A head rest has to be set to the height of each patient in a gait trainer, and this part carries it on the flat side of an upright spine, held by one M6 clamping lever that screws into the spine 55 mm below its top. The spine is 19 mm thick; at the screw it reaches 28 mm to the front and 19.5 mm to the rear, and 100 mm lower 22 mm to the rear. The head rest needs an upright opening of 18 by 40 mm, and its height must be adjustable by at least 35 mm. A resting head pushes with about 50 N from any side; staff change the setting by hand, and 30 are needed a year.

Everything happens in one plane beside the spine, so a flat plate is enough: 6.35 mm 6061 aluminium, laser-cut with both openings in the same pass and with no bends.

The lever's screw and a dowel 25 mm under it run in an upright slot 6.6 mm wide and 72 mm long, which gives 40 mm of travel. The head rest's opening, 18 by 40 mm, lies behind and below it, its middle 34 mm behind the screw, and 38 mm under it at the highest setting and 78 mm at the lowest.

There, a sideways push of 50 N bends the plate with 3.9 N m. Across the 64 mm of metal beside the slot that is some 9 MPa, and the opening's 34 mm to the rear add a twist of 1.7 N m, some 2 MPa of shear, so the thickness is ample. The outline is 82 mm wide and 142 mm tall, with corners of 8 to 30 mm, since it sits near the patient's neck.

The spine sets the plate's width. In a plate of 60 mm the opening would lie 3 to 21 mm behind the screw, where the spine closes it from the back, all but 1 mm, and nothing could pass through. So it lies 25 to 43 mm behind the screw (+y in the program), which clears the spine by 3 mm.

A push of 50 N from the front turns the plate about its one screw, at the lowest setting with 3.9 N m. A hand's 100 N on the 45 mm lever pulls the screw with some 3.75 kN, which at a friction of 0.15 and a radius of 6 mm holds only 3.4 N m. The dowel stops it, and would bear the whole 3.9 N m with 156 N; for the screw alone a slot of 47 mm would do. The spine's designer is asked for this dowel: 6 mm thick, pressed into the spine 25 mm under the screw, and standing out by 5 mm, so that it stays below the plate's outer face and the lever can clamp. Until the spine has it, the plate may be made but must not carry a patient's head, which could still turn it.

The part in FreeCAD (millimetres):

```python
"""Neck bracket. Slotted holder for a head rest, about its clamp screw."""

import FreeCAD as App
import Part
from FreeCAD import Vector

DECK_T = 6.35
CLEAR = {3: 3.4, 4: 4.5, 5: 5.5, 6: 6.6, 8: 9}


def outline(*corners):
    """A plate through corners (y, z, fillet radius)."""
    points = [Vector(0, y, z) for y, z, radius in corners]
    plate = Part.Face(Part.makePolygon(points + points[:1])).extrude(Vector(DECK_T, 0, 0))
    for y, z, radius in corners:
        middle = Vector(DECK_T / 2, y, z)
        edges = [e for e in plate.Edges if e.CenterOfMass.distanceToPoint(middle) < 0.001]
        plate = plate.makeFillet(radius, edges)
    return plate


def slot(centre, length, width):
    """An upright slot through the plate, by its overall length."""
    y, z = centre
    r = width / 2
    top = z + length / 2 - r
    bottom = z - length / 2 + r
    a, b = Vector(0, y + r, top), Vector(0, y - r, top)
    c, d = Vector(0, y - r, bottom), Vector(0, y + r, bottom)
    wire = Part.Wire([
        Part.Arc(a, Vector(0, y, top + r), b).toShape(),
        Part.LineSegment(b, c).toShape(),
        Part.Arc(c, Vector(0, y, bottom - r), d).toShape(),
        Part.LineSegment(d, a).toShape(),
    ])
    return Part.Face(wire).extrude(Vector(DECK_T, 0, 0))


part = outline((-22, -72, 8), (56, -72, 12), (60, 10, 30), (38, 70, 12), (-22, 70, 8))
part = part.cut(slot((0, 7.5), 72, CLEAR[6]))  # runs on the clamp screw and on a dowel in the spine, 25 under it
part = part.cut(slot((34, -38), 40, 18))  # the head rest passes behind the spine

result = part
Part.show(result)
```
